Up to five cables, the thickest 8 mm, run lengthwise past the drive wheel of an AGV. They need a support that keeps them off the tyre.

It stands on a steel plate. Datum: that plate's centre and top face, x toward the wheel. The plate's edge is at x 198 and runs straight from y -110 to +110. Two M5 threads are at (180, ±90).

A bearing 60 mm across stands on the plate at (155, 0). The guard over its gear reaches x 216 and comes down to 3 mm above the plate. The tyre's inner face is at x 280, and the tyre can rise 9 mm above the plate's top. A swinging arm passes 28 mm below it.

The cables must be tied down at both ends. Indoors, some grease; 240 a year, one design for both sides.

The cables have to run between the guard at x 216 and the tyre at x 280, beyond the plate's edge. That makes the tray a short cantilever with a lip.

I cut it from 2 mm DC01 and bend it once. The load is only cable, so 2 mm is enough, and it slips under the guard with 1 mm to spare.

- **Floor:** from x 165 to 271, 220 long like the plate's straight edge. About 50 mm of it is free for cables.
- **Lip:** 30 high on the wheel side. It stands 9 mm from the tyre and well above the tyre's highest point.
- **Cut-out:** a 38 radius round the bearing leaves 8 mm.
- **Holes:** two of 5.5 for the M5 screws, and 6 mm holes for cable ties at x 222 and 258 near both ends.

It is symmetrical end to end, so the same piece turned round serves the other side. Powder coat covers the cut edges.

The model, in CadQuery:

```python
"""Cable tray."""

import cadquery as cq

CLEAR = {3: 3.4, 4: 4.5, 5: 5.5, 6: 6.6, 8: 9, 10: 11, 12: 13.5}
STATION_R = 155
THRUST = (40, 60, 13)
TRAY_T, TRAY_X, TRAY_EDGE_X, TRAY_L, TRAY_H, TRAY_HOLE_X, TRAY_HOLE_Y = 2, 165, 270, 220, 30, 180, 90
TIE_D, TIE_XS = 6, (222, 258)  # for cable ties, at both ends of a tray
TRAY_HOLES = [(sx * TRAY_HOLE_X, y) for sx in (-1, 1) for y in (-TRAY_HOLE_Y, TRAY_HOLE_Y)]

outer_x = TRAY_EDGE_X + TRAY_T / 2
inner_x = TRAY_EDGE_X - TRAY_T / 2
bend_x, bend_z = inner_x - TRAY_T, 2 * TRAY_T  # the inner bend radius is the sheet thickness

tray = (
    cq.Workplane("XZ")
    .moveTo(TRAY_X, 0)
    .lineTo(bend_x, 0)
    .tangentArcPoint((outer_x, bend_z), relative=False)
    .lineTo(outer_x, TRAY_H)
    .lineTo(inner_x, TRAY_H)
    .lineTo(inner_x, bend_z)
    .tangentArcPoint((bend_x, TRAY_T), relative=False)
    .lineTo(TRAY_X, TRAY_T)
    .close()
    .extrude(TRAY_L / 2, both=True)
)

tray = (
    tray.copyWorkplane(cq.Workplane("XY"))
    .pushPoints([(STATION_R, 0)])
    .circle(THRUST[1] / 2 + 8)
    .cutBlind(TRAY_T)
    .pushPoints(TRAY_HOLES[2:])
    .circle(CLEAR[5] / 2)
    .cutBlind(TRAY_T)
    .pushPoints([(x, way * TRAY_HOLE_Y) for x in TIE_XS for way in (-1, 1)])
    .circle(TIE_D / 2)
    .cutBlind(TRAY_T)
)

result = tray
```
